- One of two curved tracks on which a camera gimbal rolls to keep the horizon level.
- Datum: the roll axis; angles from straight up.
- 10 mm rollers bear on both edges. Those inside sit at 82.96 mm radius, 23° each side; those outside at 109.04 mm, 17° each side.
- The track turns 30° each way past them.
- Four square bars end on it with M3 threads, at 86 mm each side, 38 and 58 mm up.
- Side plates close on those bars 90 mm each side of the axis.
- One track also carries a gear sector, with M3 screws at 97 mm radius, at 0° and 28°.
- It shares about 1.2 kg of cameras and frame; peak drive torque is 7 N m.
- 80 a year; dust.

The rollers fix the track: a band from 88 to 104 mm radius leaves each of them 0.04 mm of play. At full roll the inside rollers reach 23 + 30 = 53° and the outside ones 47°. The inner edge runs to 68° and the outer to about 52°, so neither pair leaves its track.

Below that the band grows into two ears for the bars' screws. The plate is 179.8 mm wide, 0.1 mm short on each side, so the side plates seat on the bars and not on its edges.

The sector's holes are repeated at −28°, which makes the plate symmetrical, so it fits either way round.

Both edges are running surfaces, so the outline is routed from 1.9 mm aluminium sheet, not laser-cut. Hard anodising of 25 µm protects the edges from the steel rollers and grit.

The model, in CadQuery:

```python
"""Arch, laid flat: the roll axis is Z, and straight up is +Y."""

import math
import cadquery as cq

SHEET = 1.9
BAR = 7.938  # square bar
M3_CLOSE = 3.2
ARCH_IN, ARCH_OUT, EAR_LOW, EAR_TOP = 88, 104, 33, 63
YOKE_HALF = 90
YOKE_BAR_X = YOKE_HALF - BAR / 2
YOKE_BAR_Z = (38, 58)
SECTOR_HOLES = [(97 * math.sin(math.radians(a)), 97 * math.cos(math.radians(a))) for a in (0, 28)]
SIDES = (-1, 1)
YOKE_BARS = [(s * YOKE_BAR_X, z) for s in SIDES for z in YOKE_BAR_Z]
ARCH_HOLES = YOKE_BARS + SECTOR_HOLES + [(-x, z) for x, z in SECTOR_HOLES[1:]]

window = (
    cq.Workplane("XY", origin=(0, EAR_LOW, 0))
    .box(2 * YOKE_HALF - 0.2, ARCH_OUT, SHEET, centered=(True, False, False))
)
holes = cq.Workplane("XY").pushPoints(ARCH_HOLES).circle(M3_CLOSE / 2).extrude(SHEET)

arch = (
    cq.Workplane("XY")
    .circle(ARCH_OUT)
    .extrude(SHEET)
    .union(cq.Workplane("XY").rect(2 * YOKE_HALF, 2 * EAR_TOP).extrude(SHEET))
    .cut(cq.Workplane("XY").circle(ARCH_IN).extrude(SHEET))
    .intersect(window)
    .edges("|Z")
    .edges(cq.selectors.BoxSelector((1 - YOKE_HALF, EAR_TOP - 0.01, 0), (YOKE_HALF - 1, EAR_TOP + 0.01, SHEET)))
    .fillet(2.5)
    .cut(holes)
)

result = arch
```
